In a transfer switch, the stack of contact housings stands beside a steel frame plate, with a linkage in the gap. Four of these parts hold the stack there.
- Frame plate: 2.5 mm thick, with 5 mm holes. Behind it 1.0 mm is free.
- The stack's face lies 15 mm from the plate.
- At two places the stack has a 6.2 mm hole, 2 mm deep, to be located by. An M4 screw comes through the stack to 12.5 mm from the plate.
- At the other two, a 2 mm steel strap with a 6.2 mm hole is clamped by an M4 x 6 screw. These two also carry the protective earth.
- An indicator swings past 4.7 mm from the axis.
- If the switch is held by its housings, the frame's 3 kg (30 N) hangs on the four.
- All four places take the same part; 40,000 a year.

The part must fix a distance, locate a hole, take a screw and conduct to earth. One headed steel pin does all four. It is drilled, tapped and zinc plated, then riveted into the frame, which needs no screw on the crowded side. The rivet head is 0.7 mm high, within the 1.0 mm free.

The body is 8 mm across and 15 mm long, which sets the gap. Its 4 mm radius passes the indicator with 0.7 mm to spare.

A 6 mm spigot locates the stack. It is 1.8 mm high, so it ends 0.2 mm below the strap's face and the screw clamps the strap, not the spigot.

The M4 thread runs 8 mm deep, to 8.8 mm from the plate. The longer-reaching screw stops at 11 mm, so neither bottoms.

The 5 mm tenon is the weakest section in bending. Even with all 30 N across one free end, it sees 30 x 16.8 / 12.3 = 41 N/mm².

The part in FreeCAD (millimetres):

```python
"""Spacer."""

import FreeCAD as App
import Part
from FreeCAD import Vector

POLES, PITCH, BAY, FIRST_POLE = 4, 20, 15, 131
POLE_X = [FIRST_POLE + k * PITCH for k in range(POLES)]
PLATE = 5.5
STACK_LEFT = POLE_X[0] - BAY / 2 - PLATE
SHEET = 2.5
CHEEK_RIGHT = 103
SPACER_END, SPACER_THREAD = STACK_LEFT - CHEEK_RIGHT + 1.8, 8
PIN = 5
RIVET_HEAD = 0.7


def tenon(diameter, grip):
    """Passes through a plate under the shoulder at z = 0, and is riveted over."""
    head = diameter / 2 + 0.8
    return [(0, -grip - RIVET_HEAD), (head - 0.2, -grip - RIVET_HEAD), (head, -grip), (diameter / 2, -grip), (diameter / 2, 0)]


def collar(diameter, long, then):
    return [(diameter / 2, 0), (diameter / 2, long), (then / 2, long)]


def round_piece(*profile):
    """The profile is in (radius, height)."""
    points = [Vector(r, 0, z) for r, z in profile]
    face = Part.Face(Part.makePolygon(points + points[:1]))
    return Part.makeSolid(face.revolve(Vector(0, 0, 0), Vector(0, 0, 1), 360))


floor = SPACER_END - SPACER_THREAD

result = round_piece(*tenon(PIN, SHEET), *collar(8, STACK_LEFT - CHEEK_RIGHT, 6), (3, SPACER_END), (2, SPACER_END), (2, floor), (1.65, floor), (1.65, floor - 3), (0, floor - 4))
Part.show(result)
```
